Coolant spray must not get in under a signal socket on a motor's plastic cap (IP65). The socket has a 38.1 mm square metal flange and a 28 mm round tail, which drops through a 29.2 mm hole in a flat seat on the cap. Four M3 screws, at the corners of a 29.4 mm square about the same centre, pull the flange down onto the gasket. The seat is wider than the flange, coolant oil is present, and one is used in each of 6,000 motors a year.

Oil rules out natural rubber, so this is nitrile sheet, cut on a steel-rule die, which is cheap at this volume and needs no mould.

The sheet is 1 mm thick and is meant to be squeezed to 0.8. One fifth is enough to follow a moulded seat, and light enough for M3 screws through plastic. The outside matches the 38.1 mm flange, with 2 mm corner radii, so hardly any loose edge shows. The bore matches the cap's hole at 29.2 mm and can't foul the tail.

That leaves a band 4.4 mm wide at its narrowest, in the middle of each side. The four 3.4 mm screw holes stand 4.5 mm from the bore and 2.6 mm from the edge, so water that creeps in under the flange has rubber to cross. Nylon washers under the heads keep it from running down the screws.

CAD program (CadQuery, mm):

```python
"""Feedback gasket."""

import cadquery as cq

GASKET_T = 1
FEEDBACK = (38.1, 29.4, 3, 31.75, 1.41, 18.5, 28, 9)  # 20-29, 1 1/4-18 UNEF
TAIL_PLAY = 1.2
THREAD = {3: (0.5, 2.5, 3.4), 4: (0.7, 3.3, 4.5), 5: (0.8, 4.2, 5.5), 6: (1, 5, 6.6)}


plug = FEEDBACK

result = (
    cq.Workplane("XY")
    .box(plug[0], plug[0], GASKET_T, centered=(True, True, False))
    .edges("|Z")
    .fillet(2)
    .faces(">Z")
    .workplane(origin=(0, 0, GASKET_T))
    .hole(plug[6] + TAIL_PLAY)
    .faces(">Z")
    .workplane(origin=(0, 0, GASKET_T))
    .rarray(plug[1], plug[1], 2, 2)
    .hole(THREAD[3][2])
)
```
